A tiny motor drives the first wheel of a servo's gear train through this pinion. Take the motor's front face as Z 0.

The shaft is 0.6 mm, knurled to 0.65 mm over its last 1.1 mm, and ends at Z 1.7. A 2.0 mm nose round it ends at Z 0.5. The wheel is PA6 with 44 teeth, module 0.15, 20° pressure angle and 6.84 mm tip diameter. It lies from Z 0.75 to 1.35, at 3.975 mm centres, and has to turn 4.9 times slower than the motor. Motor and pinion are fitted together through a 2.02 mm bore.

Stall torque is 0.26 mN m at worst, and speed reaches 49,000 rpm. It runs greased. We need 200,000 a year.

A wheel of 44 teeth turning 4.9 times slower calls for nine teeth on the pinion. So few teeth have thin roots, so I shift them outward by 0.3 modules. The tip diameter becomes 1.76 mm, which still passes the 2.02 mm bore, and the root diameter 1.01 mm.

That leaves (1.01 - 0.6) / 2 = 0.2 mm round the shaft. A plastic wall so thin would creep and slip on the knurl; brass grips it. The tooth load is small: 0.26 / 0.675 = 0.4 N at stall.

The teeth come ready-made on drawn pinion wire. Each piece is faced, drilled and parted in one chucking, so the bore runs true to the teeth, which matters at 49,000 rpm. It is 1.1 mm long, as long as the knurl, and overlaps the wheel on both sides. A chamfer at the bore's lower mouth leads it onto the shaft.

The model, in FreeCAD:

```python
"""Motor pinion. Z 0 is its lower end, 0.6 mm above the motor's front face."""

import math
import FreeCAD as App
import Part
from FreeCAD import Vector

PRESSURE_ANGLE = 20
FINE_FILLET = 0.4
ROOT_PLAY = 0.05


def involute(angle):
    return math.tan(angle) - angle


class Teeth:
    def __init__(self, count, module, shift, tip_r, root_r, fillet):
        self.count = count
        self.module = module
        self.shift = shift
        self.tip_r = tip_r
        self.root_r = root_r
        self.fillet = fillet

    @property
    def base_r(self):
        return self.count * self.module / 2 * math.cos(math.radians(PRESSURE_ANGLE))

    def half_angle(self, r):
        """Half the angle that a tooth takes at radius r."""
        pressure = math.radians(PRESSURE_ANGLE)
        thickness = self.module * (math.pi / 2 + 2 * self.shift * math.tan(pressure))
        return math.degrees(thickness / (self.count * self.module) + involute(pressure) - involute(math.acos(min(self.base_r / r, 1))))

    def fillet_ends(self):
        """Where the root fillet touches the flank and the root circle, each as a radius and an angle from the tooth's middle."""
        radius = self.fillet * self.module
        foot_r = min(self.base_r, math.sqrt((self.root_r + radius) ** 2 - radius ** 2))
        to_centre = math.sqrt((self.root_r + radius) ** 2 - foot_r ** 2)
        flank_r = math.hypot(foot_r, to_centre - radius)
        span = math.degrees(math.atan2(to_centre, foot_r) - math.atan2(to_centre - radius, foot_r))
        return (flank_r, self.half_angle(flank_r)), (self.root_r, self.half_angle(flank_r) + span)


def stage(pinion, wheel, module, centres, shift, addenda, fillet):
    """A pinion whose wheel is shifted to mesh at these centres. The pinion's shift and both addenda are in modules."""
    pressure, both = math.radians(PRESSURE_ANGLE), pinion + wheel
    running = math.acos(both * module / 2 * math.cos(pressure) / centres)
    wheel_shift = (involute(running) - involute(pressure)) * both / (2 * math.tan(pressure)) - shift
    pinion_tip, wheel_tip = (pinion / 2 + shift + addenda[0]) * module, (wheel / 2 + wheel_shift + addenda[1]) * module
    return Teeth(pinion, module, shift, pinion_tip, centres - wheel_tip - ROOT_PLAY, fillet)


MOTOR_CENTRES = 3.975
MOTOR_PINION = stage(9, 44, 0.15, MOTOR_CENTRES, 0.3, (1.05, 1.1), FINE_FILLET)  # module to JIS B 1701
MOTOR_PINION_FACE = 1.1
MOTOR_SHAFT_D = 0.6
PINION_CHAMFER = 0.08


def polar(r, angle):
    return Vector(r * math.cos(math.radians(angle)), r * math.sin(math.radians(angle)), 0)


def gear_plan(teeth):
    """Spur teeth with one tooth on the X axis."""
    step, half = 360 / teeth.count, teeth.half_angle
    (fillet_r, fillet_angle), (root_r, root_angle) = teeth.fillet_ends()
    radius = teeth.fillet * teeth.module
    foot_r = teeth.base_r
    flank = [foot_r + (teeth.tip_r - foot_r) * part for part in (0, 0.1, 0.3, 0.62, 1)]
    root = ((root_r, root_angle), (root_r, step / 2), (root_r, step - root_angle))
    edges = []
    for k in range(teeth.count):
        at = k * step
        for side in (-1, 1):
            for radii in (flank[:3], flank[2:]):
                edges.append(Part.Arc(*(polar(r, at + side * half(r)) for r in radii)).toShape())
            edges.append(Part.LineSegment(*(polar(r, at + side * half(foot_r)) for r in (fillet_r, foot_r))).toShape())
            start = polar(root_r, at + side * root_angle)
            end = polar(fillet_r, at + side * fillet_angle)
            centre = polar(root_r + radius, at + side * root_angle)
            to_middle = (start + end) * 0.5 - centre
            middle = centre + to_middle * (radius / to_middle.Length)
            edges.append(Part.Arc(start, middle, end).toShape())
        edges.append(Part.Arc(*(polar(teeth.tip_r, at + side * half(teeth.tip_r)) for side in (-1, 0, 1))).toShape())
        edges.append(Part.Arc(*(polar(r, at + angle) for r, angle in root)).toShape())
    return Part.Face(Part.Wire(Part.sortEdges(edges)[0]))


pinion = gear_plan(MOTOR_PINION).extrude(Vector(0, 0, MOTOR_PINION_FACE))
pinion = pinion.cut(Part.makeCylinder(MOTOR_SHAFT_D / 2, MOTOR_PINION_FACE))
pinion = pinion.cut(Part.makeCone(MOTOR_SHAFT_D / 2 + PINION_CHAMFER, MOTOR_SHAFT_D / 2, PINION_CHAMFER))

result = pinion
Part.show(result)
```
